An autopilot's motion sensors misread when rotor vibration reaches them, so this part sits between the unit and the plywood tray under it and keeps the vibration out, 50 a year. The unit is 39 x 54 mm underneath, weighs 42 g and has leads at both of its 54 mm sides; the front rotors hover at about 4,400 rpm, or 73 Hz, and turns load the unit to 4 g. It sits inside a closed body at -10 to 40 °C, must stay put without screws and must peel off when the unit is changed.

Screws would carry the vibration straight past any soft layer, so four of these pads alone hold the unit, with adhesive tape on both faces. At 4 g the 42 g unit pulls with only 1.6 N. Over the four pads' 400 mm² that is about 4 kPa, which tape and foam hold easily.

The pad is a block of soft foam, 10 x 10 mm and 10 mm high. One goes under each corner of the unit, so 50 units a year take 200 blocks. The assembly's designer is asked to place the four with their middles 25 mm apart along the unit's 39 mm side and 40 mm along its 54 mm side. There they stay 2 mm inside the unit's edge, so that they can't catch on leads and a blade can be started under the rim to peel them off. Corners of 1 mm radius lift less readily than sharp ones.

A thicker pad would isolate better but let the unit lean in turns, which the sensors would read as a change of attitude. But a 3 mm sheet over the whole underside would be too stiff to take anything out at 73 Hz. Even soft foam with a modulus of 50 kPa would make a spring of 50,000 x 0.00174 / 0.003 = 29,000 N/m, on which 42 g swings at 132 Hz, so at 73 Hz the unit would shake about 1.4 times as much as the tray. The four blocks, of this same foam, make 50,000 x 0.0004 / 0.01 = 2,000 N/m and 35 Hz, and let about a third through. At 4 g they bear 4 kPa and give 0.8 mm. There is room for the unit to stand 7 mm higher on them than on a 3 mm sheet. The wiring's designer is asked to raise the leads' ends at the unit by these 7 mm and to leave the leads slack, as a taut one would carry vibration past the blocks. How much they take out at 73 Hz, and how far the unit leans on them, has to be measured in flight. A laser cuts them from 10 mm sheet, with no tool to pay for.

The model, in CadQuery:

```python
"""Damping pad, one of four under the autopilot."""

import cadquery as cq

DAMPER, DAMPER_W = 10, 10  # height and side, in foam with a modulus of 50 kPa

result = (
    cq.Workplane("XY")
    .rect(DAMPER_W, DAMPER_W)
    .extrude(DAMPER)
    .edges("|Z")
    .fillet(1)
)
```
